Make the large vine leaf for the foliage round an ornamental bird's perch, indoors, where visitors look at it from half a metre. It is glued to a straight, green-painted wire stalk 1 mm thick, which runs under it from its base along the middle for 12 to 23 mm, depending on where the leaf hangs. Nothing loads it but dusting, and it has a space of about 40 × 40 mm. The perch carries five, so 500 are needed a year, and no press tool can be paid for.

Velvet looks soft and leaf-like at half a metre, and once stiffened it holds a shape. A laser cuts the lobed outline, 35 mm long from base to tip, 37.8 mm with the lobes that reach back past the base, and about 33 mm wide in the flat, with no die. In the same pass it burns in the veins: a midrib and three pairs of side veins, 0.4 mm wide and 0.2 mm deep in cloth 0.5 mm thick, so 0.3 mm is left to hold the leaf together.

A flat leaf would look like cut cloth. This one is curled over a warm form to a 30 mm radius, which drops its edges by about 4.5 mm. The curl runs only across the leaf. Along the midrib it stays straight, so the stalk touches it wherever the two overlap and the glue has a proper line to hold.

The part in CadQuery (millimetres):

```python
"""Leaf."""

import math
import cadquery as cq

LEAF_T = 0.5
LEAF_CURL = 30
LEAF_L = 35

LEAF_EDGE = [(0, 4), (-8, 16), (-5, 22), (-7, 32), (3, 35), (6, 44), (14, 41), (22, 44), (26, 33), (33, 30), (36, 42), (45, 41), (55, 45), (57, 36), (68, 36), (65, 25),
             (62, 18), (74, 20), (77, 13), (86, 13), (88, 6)]  # one side of a vine leaf, in hundredths of its length
LEAF_VEINS = [((4, 0), (88, 0)), ((8, 0), (10, 34)), ((14, 0), (56, 33)), ((46, 0), (72, 13))]


def leaf_edge(length):
    side = [(x * length / 100, y * length / 100) for x, y in LEAF_EDGE]
    return [*side, (length, 0), *[(x, -y) for x, y in side[::-1]]]


def leaf_veins(length):
    lines = [(cq.Vector(*a) * (length / 100), cq.Vector(*b) * (length / 100)) for a, b in LEAF_VEINS]
    return lines + [(a, cq.Vector(b.x, -b.y)) for a, b in lines[1:]]


length = LEAF_L
curl = cq.Workplane("YZ", origin=(0, 0, -LEAF_CURL))

veins = cq.Workplane("XY")
for a, b in leaf_veins(length):
    run = b - a
    vein = (
        cq.Workplane("XY")
        .box(run.Length, 0.4, LEAF_CURL)
        .rotate((0, 0, 0), (0, 0, 1), math.degrees(math.atan2(run.y, run.x)))
        .translate((a + b) * 0.5)
    )
    veins = veins.union(vein)
veins = veins.cut(curl.circle(LEAF_CURL + LEAF_T - 0.2).extrude(2 * length, both=True))

outline = cq.Workplane("XY").polyline(leaf_edge(length)).close().extrude(LEAF_CURL / 2, both=True)

result = (
    curl.circle(LEAF_CURL + LEAF_T)
    .circle(LEAF_CURL)
    .extrude(2 * length, both=True)
    .intersect(outline)
    .cut(veins)
)
```
